Turning a knob must raise the foot of a spring and so set a vacuum valve. Your part links the two. Heights are from the top face of the valve's brass body, with the part screwed fully home.
- Body: M12 × 1 thread, 9 mm deep; below it a web from −10.5 to −12 with an 8.2 mm hole.
- Stop: a snap ring of 0.8 mm wire, for an 8 mm shaft, must meet the web's underside after 3.5 mm of rise.
- Spring: 8 mm outside, foot at −6.5, up to 14 N.
- Spring cup: 8.3 mm in diameter, slides above the spring.
- Stem: 4 mm, slides through on the axis.
- Knob: plastic, 16.8 mm bore, pressed on from 0 to +7, and must not slip. Below 0 it runs over the body's 17 mm neck.

Users turn it by hand, now and then. Annual quantity: 10,000.

This part is a screw, a spring housing and a stop in one, all on one axis, so it is turned from brass bar. Brass cuts a clean fine thread.

From the top, a 17 mm head, 7 mm high, is knurled and bites into the knob's 16.8 mm bore. Its underside lands on the body and ends the downward travel. A smooth press fit in plastic slackens with time, so the knurl is straight, of 0.8 mm pitch and 17 mm over the crests, which bite 0.1 mm deep and keep the knob from slipping. Then follows the M12 × 1 thread down to −8, with a 2 mm relief under the head so that it screws fully home.

An 8.5 mm bore, down to −6.5, holds the spring and guides the cup with 0.2 mm of play. At the relief the wall is 1.05 mm, ample for 14 N.

Below, an 8 mm shank passes the web. Its groove, centred at −15.9, puts the ring's top at −15.5, which is 3.5 mm under the web. A 4.1 mm hole lets the stem slide.

The part in build123d (millimetres):

```python
"""Sleeve. Carries the knob and the foot of the spring: screwing it out raises the vacuum.

z points up. The top face of the valve's body, from which the brief counts heights, is at z = 26 (NECK_TOP).
"""

from build123d import *

NECK_TOP = 26
ADJUST_D = 12
TRAVEL = 3.5
WEB_Z = (14, 15.5)
SHANK_D = 8
SHANK_Z = 8.5
STOP_WIRE = 0.8
SLEEVE_Z, SLEEVE_FLOOR, SLEEVE_TOP, SLEEVE_D, SLEEVE_BORE = 18, 19.5, 33, 17, 8.5
STEM_HOLE = 4.1
SLEEVE_RELIEF = (10.6, 2)
KNURL_TEETH, KNURL_GROOVE = 67, 0.5  # 0.8 pitch; each 90 degree groove is the inner half of a square with this side
STOP_RING_Z = WEB_Z[0] - TRAVEL - STOP_WIRE / 2
DOWN = (Align.CENTER, Align.CENTER, Align.MAX)


def turn(*profile, mode=Mode.ADD):
    """Revolves (radius, z) points about z; a third number rounds that corner."""
    with BuildSketch(Plane.XZ) as half:
        Polygon(*[p[:2] for p in profile], align=None)
        for r, z, corner in (p for p in profile if len(p) == 3):
            fillet(half.vertices().sort_by_distance((r, z, 0))[0], corner)
    revolve(half.sketch.faces(), Axis.Z, mode=mode)


def drill(places, d, top, depth, face=Plane.XY):
    with Locations(*[face.location * Pos(x, y, top) for x, y in places]):
        Cylinder(d / 2, depth, align=DOWN, mode=Mode.SUBTRACT)


def make_ring(outside, bore, height, z=0):
    with BuildPart() as ring:
        turn((bore / 2, z), (outside / 2, z), (outside / 2, z + height), (bore / 2, z + height))
    return ring.part


def sleeve_profile():
    return [(SHANK_D / 2 - 0.5, SHANK_Z), (SHANK_D / 2, SHANK_Z + 0.7), (SHANK_D / 2, SLEEVE_Z), (ADJUST_D / 2 - 0.7, SLEEVE_Z),
            (ADJUST_D / 2, SLEEVE_Z + 0.7), (ADJUST_D / 2, NECK_TOP), (SLEEVE_D / 2, NECK_TOP)]


with BuildPart() as sleeve:
    turn((0, SHANK_Z), *sleeve_profile(), (SLEEVE_D / 2, SLEEVE_TOP - 0.5), (SLEEVE_D / 2 - 0.5, SLEEVE_TOP), (0, SLEEVE_TOP))
    add(make_ring(SLEEVE_D, *SLEEVE_RELIEF, NECK_TOP - SLEEVE_RELIEF[1]), mode=Mode.SUBTRACT)
    with Locations((0, 0, STOP_RING_Z)):
        Torus(SHANK_D / 2 + 0.1, STOP_WIRE / 2 + 0.1, mode=Mode.SUBTRACT)
    drill([(0, 0)], SLEEVE_BORE, SLEEVE_TOP, SLEEVE_TOP - SLEEVE_FLOOR)
    drill([(0, 0)], STEM_HOLE, SLEEVE_TOP, SLEEVE_TOP)
    with BuildSketch(Plane.XY.offset(NECK_TOP)), PolarLocations(SLEEVE_D / 2, KNURL_TEETH):  # straight knurl, bites into the knob
        Rectangle(KNURL_GROOVE, KNURL_GROOVE, rotation=45)
    extrude(amount=SLEEVE_TOP - NECK_TOP, mode=Mode.SUBTRACT)

result = sleeve.part
```
